The front caster of a robot vacuum swivels on this part and is pulled out by hand for cleaning. Distances run down from the upper end, where it bears on the roof of its socket.

- Socket in the plastic body: 20.6 mm deep, tapering from about 4.5 mm at the mouth to 4.1 mm at the roof.
- A hairpin clip of 0.8 mm wire crosses the socket 4.2 mm down, its legs 3.04 mm apart. It must hold the caster when the robot is lifted and let go at roughly 8 N.
- Caster holder: a bore of 3.92 mm, from 21.2 to 28.1 mm down, which must not turn or slip on this part.
- The roller runs 8 mm off the swivel axis. Load: 4 N steady, 70 N when dropping off a sill.
- Hair, dust and damp floors.
- 50,000 a year.

A 70 N shock, 8 mm off axis, bends the stem with 560 N mm. On a 4 mm diameter that is 560 / 6.28 = 89 MPa: easy for steel, too much for a moulded plastic pin. Free-cutting steel 11SMnPb30 comes as bright 4 mm bar, whose drawn surface can serve as the bearing, so only the ends and the groove are turned. Zinc plating resists the damp.

The stem is 28.1 mm long. Its lower 6.9 mm presses into the holder with 0.08 mm of interference, and a 0.3 mm chamfer starts it straight.

The clip's groove is 3 mm in diameter, 0.5 mm deep, with sides at 45°. They spread the clip's legs when the caster is pulled; square sides would lock it.

The upper end tapers over 2 mm to a blunt tip. It opens the clip on the way in and bears near the axis, so friction hardly resists swivelling.

The part in build123d (millimetres):

```python
"""Caster stem, upright as in the robot. Z runs up from the floor; the upper end, from which the brief measures down, lies at 50.6."""

import math
from build123d import *

STEM_D = 4
Z_STEM = 22.5
Z_STEM_TOP = 50.6
Z_CLIP = 46.4


def outline(points, radius=0):
    """A face through corners (x, y) or (x, y, corner radius)."""
    if sum(a[0] * b[1] - b[0] * a[1] for a, b in zip(points, points[1:] + points[:1])) < 0:
        points = points[::-1]
    corners = [Vector(*p[:2]) for p in points]
    edges, ends = [], []
    for k, (here, p) in enumerate(zip(corners, points)):
        r = p[2] if len(p) > 2 else radius
        back, on = (corners[k - 1] - here).normalized(), (corners[(k + 1) % len(corners)] - here).normalized()
        half = math.radians(back.get_angle(on)) / 2
        a, b = (here + way * (r / math.tan(half)) for way in (back, on))
        ends.append((a, b, Edge.make_three_point_arc(a, here + (back + on).normalized() * (r / math.sin(half) - r), b) if r else None))
    for (_, b, arc), (a, _, _) in zip(ends, ends[1:] + ends[:1]):
        edges += ([arc] if arc else []) + ([Edge.make_line(b, a)] if (a - b).length > 1e-6 else [])
    return Face(Wire(edges))


def turned(profile, at=(0, 0), a0=0, a1=360):
    """A profile (r, z) revolved about a vertical axis."""
    return Pos(*at) * Rot(0, 0, a0) * Solid.revolve(Plane.XZ * outline(profile), a1 - a0, Axis.Z)


STEM_R, STEM_GROOVE_D, STEM_GROOVE_W, STEM_CHAMFER = STEM_D / 2, 3, 1.2, 0.3
STEM_RAMP = STEM_R - STEM_GROOVE_D / 2
STEM_TIP = [(0.5, Z_STEM_TOP), (1.2, Z_STEM_TOP - 0.35), (STEM_R, Z_STEM_TOP - 2)]
STEM_GROOVE = [(STEM_R - deep, Z_CLIP + s * (STEM_GROOVE_W / 2 + STEM_RAMP - deep)) for s, deep in ((1, 0), (1, STEM_RAMP), (-1, STEM_RAMP), (-1, 0))]

with BuildPart() as stem:
    add(turned([(0, Z_STEM_TOP), *STEM_TIP, *STEM_GROOVE, (STEM_R, Z_STEM + STEM_CHAMFER), (STEM_R - STEM_CHAMFER, Z_STEM), (0, Z_STEM)]))

result = stem.part
```
